- Job: a cross member that carries a beach robot's frame on its two track units. Each robot has two; 80 a year.
- Datum: the robot's middle (x) and the top of the feet (z = 0).
- Below: a steel foot at each end, centred at x = ±475, 70 mm along x and 100 across. Its four M12 bolts stand 74 mm apart across the member and end just above the foot.
- Above: the frame stands on steel pads, 140 mm along x and 50 across, centred at x = ±330.
- Room: the bin's rails pass at z = 99.
- Load: about 4 kN down on each pad of the front member while digging.
- Salt water and sand get everywhere.

Each pad stands 145 mm inboard of its foot, so the member bends by 4,000 × 145 = 580 Nm all the way between the pads. A square tube, 50 × 50 × 2.5 mm, has a section modulus of about 6,800 mm³ and sees 85 MPa. The digging pull across it adds to that. S355 leaves a wide margin for jolts.

The flat faces suit feet and pads that are welded on. At 50 mm the tube is as wide as the pads, so their load goes straight into its side walls. It also leaves 12 mm from each face to the foot bolts' centres.

It is sawn square to 1,020 mm, so its ends are flush with the feet. There are no holes: with both mouths capped, it stays dry inside.

The model, in build123d:

```python
"""Axle tube, drawn along z with its middle at the origin. In the robot it lies along x, its middle 25 mm above the top of the feet."""

from build123d import *

AXLE_TUBE = (50, 50, 2.5)
AXLE_TUBE_HALF = 510


def drilled(shape, holes):
    """The shape less holes: (place, diameter, depth), each going down its place's z."""
    with BuildPart() as part:
        add(shape)
        add([Solid.make_cylinder(d / 2, depth + 0.5, Plane.XY.offset(-depth)).moved(place) for place, d, depth in holes], mode=Mode.SUBTRACT)
    return part.part


section = AXLE_TUBE
length = 2 * AXLE_TUBE_HALF
holes = ()

width, height, wall = section
with BuildPart() as part:
    with BuildSketch():
        RectangleRounded(width, height, 2 * wall)
        RectangleRounded(width - 2 * wall, height - 2 * wall, wall, mode=Mode.SUBTRACT)
    extrude(amount=length / 2, both=True)

result = drilled(part.part, holes) if holes else part.part
```
